Inside each hollow plastic leg of a reception robot, something has to carry the upper body. The leg itself is only a cover.

Requirements:
- It spans 542 mm, from the top of a lower steel flange to the underside of an upper one. Both flanges are 40 x 70 mm, with M5 screws 27 mm to each side of the centre along their length.
- It carries half of an 11 kg upper body.
- A visitor may push with 44 N at shoulder height, 899 mm above the lower flange. Two of these parts share the push, which makes 20 N m at each foot.
- The robot should not sway visibly under that push.
- A cable bundle 13 mm thick runs beside it, 30 mm from its axis.
- Dry indoor use; 120 a year.

Stiffness in both directions and square ends to weld suggest square tube: S235, 30 x 30 x 1.5 mm, sawn to 542 mm. Nothing else is done to it before the flanges go on.

The section modulus is about 1,460 mm³, so 20 N m gives 14 MPa. Strength is no issue. Sway matters more: with 22 N per column and the moment from the body above, the top moves about 0.5 mm and the shoulders about 1 mm. Nobody will see that.

At 15 mm from axis to face, the tube leaves 12 mm to the centres of the flange screws and more than 8 mm to the cable bundle. It is narrower than the 40 mm flange, so a weld fits all round.

Round tube of the same width and wall would be less stiff, and would not show at a glance whether the flanges sit square to each other.

The part in CadQuery (millimetres):

```python
"""Column."""

import cadquery as cq

HIP_Z = 690
TUBE = 30
TUBE_WALL = 1.5
PLATE_T = 5
BRIDGE_TOP = 138
FLANGE_SIZE = (40, 70, PLATE_T)
COLUMN_LENGTH = HIP_Z - BRIDGE_TOP - 2 * FLANGE_SIZE[2]
length = COLUMN_LENGTH

bore = (
    cq.Workplane("XY")
    .rect(TUBE - 2 * TUBE_WALL, TUBE - 2 * TUBE_WALL)
    .extrude(length)
    .edges("|Z")
    .fillet(TUBE_WALL)
)

tube = (
    cq.Workplane("XY")
    .rect(TUBE, TUBE)
    .extrude(length)
    .edges("|Z")
    .fillet(2 * TUBE_WALL)
    .cut(bore)
)

result = tube
```
